When a drone's arm is unlocked, friction in its hinge keeps it from dropping. This part sits in that friction stack, between the pivot pin's head and a plastic bush.
- The pin is 6 mm in diameter. Its 9 mm head presses with 2.3 kN.
- The bush's flange, of fabric-phenolic, is 12 mm across with a 6 mm bore. It turns with the arm.
- Friction between flange and part is 0.2 to 0.3. That drag must go into the fork and must not turn the pin, whose nut could work loose.
- The fork is of aluminium 6061-T6. Its slot has a flat floor, 7.2 mm from the pin's axis and parallel to it.
- Between the flange and the fork's ear there is 1.2 mm of room.
- Wet with spray chemicals; 1,200 a year.

Pressed straight on the flange, the 9 mm head would load only a narrow ring of it, at about 65 MPa. A stiff washer as wide as the flange, 12 mm, brings that down to 28 MPa. I make it 1 mm thick, which leaves 0.2 mm in the slot.

The drag is up to 2,300 × 0.0047 × 0.3 = 3.2 N m. To hold it, one half of the washer is squared off into a tab 12 mm wide, whose straight edge lies 7.1 mm from the axis. With 0.1 mm to the slot's floor it turns about 1° before a corner bears, with some 580 N. That asks for a hard sheet, so I use stainless spring steel 301, laser cut flat. The tab's corners have a 0.5 mm radius, so they don't cut into the fork. They do dent it, as its aluminium yields at about 275 MPa and 580 N on so small a corner is far more. The dent stays a few hundredths of a millimetre deep, because the straight edge beside the corner is barely tilted and soon bears too. It adds less than 1° to the turn. The bore is 6.2 mm and runs free on the pin.

The part in build123d (millimetres):

```python
"""Thrust washer. Its tab keeps it from turning with the arm, so that the bush's friction goes into the fork and not into the pin's thread."""

from build123d import *

RELIEF = 7.2
THRUST_WASHER, TAB_PLAY, TAB_R = (12, 6.2, 1), 0.1, 0.5  # under the pin's head, with a tab against the floor of the fork's slot
CUT = Mode.SUBTRACT

outer, bore, t = THRUST_WASHER
with BuildPart() as p:
    with BuildSketch() as outline:
        Circle(outer / 2)
        Rectangle(RELIEF - TAB_PLAY, outer, align=(Align.MAX, Align.CENTER))
        fillet(outline.vertices().group_by(Axis.X)[0], TAB_R)
        Circle(bore / 2, mode=CUT)
    extrude(amount=t)

result = p.part
```
